- Job: close the unused groove on the front flank of a belt-driven linear axis against dust and chips, and mark the axis so that it is seen across a workshop.
- Groove, measured from the flank's face: 11 mm wide at the mouth, widening to 12.4 mm at a shelf 1.6 mm deep. A narrower groove, 7 mm wide at its mouth, opens in the middle of that shelf.
- The groove runs the full 430 mm of the profile and is open at both ends, where end caps bolt flat against the profile.
- Nothing may stand proud of the flank.
- No load beyond wiping and knocks; dusty, splashed benches.
- 600 a year.

The strip only has to cover, so I make it a plain flat section, extruded in yellow PVC and cut to length. The colour goes right through, so scratches don't spoil it.

It is 10.6 mm wide. That passes the 11 mm mouth with 0.2 mm a side, so it can be laid in from the front and needn't be threaded in from the end. The dovetail then doesn't hold it, and it is glued to the shelf on both sides of the inner groove. It is 1.3 mm thick. At 1.6 mm it would take up the groove's whole depth and leave no room for the glue: on a film of 0.1 mm it would stand 0.1 mm proud of the flank, which the job forbids. At 1.3 mm, on the same film, it lies 0.2 mm below the flank; with 0.1 mm each for a thick strip and a shallow groove, it ends flush at worst.

Its length is 429.6 mm. The 0.4 mm of play keeps a sawn end from holding an end cap off the profile. The long edges have 0.4 mm corners.

CAD program (CadQuery, mm):

```python
"""Belt groove strip."""

import cadquery as cq

DIE_R = 0.4
STRIP_W, STRIP_T = 10.6, 1.3  # the yellow strip, glued in the outer dovetail, which is 1.6 deep: the rest is for glue and tolerances
END_PLAY = 0.4  # sawn strips are this much shorter than their room
BELT_L = 430

length = BELT_L - END_PLAY

result = (
    cq.Workplane("XY")
    .box(length, STRIP_T, STRIP_W, centered=(True, False, True))
    .edges("|X")
    .fillet(DIE_R)
)
```
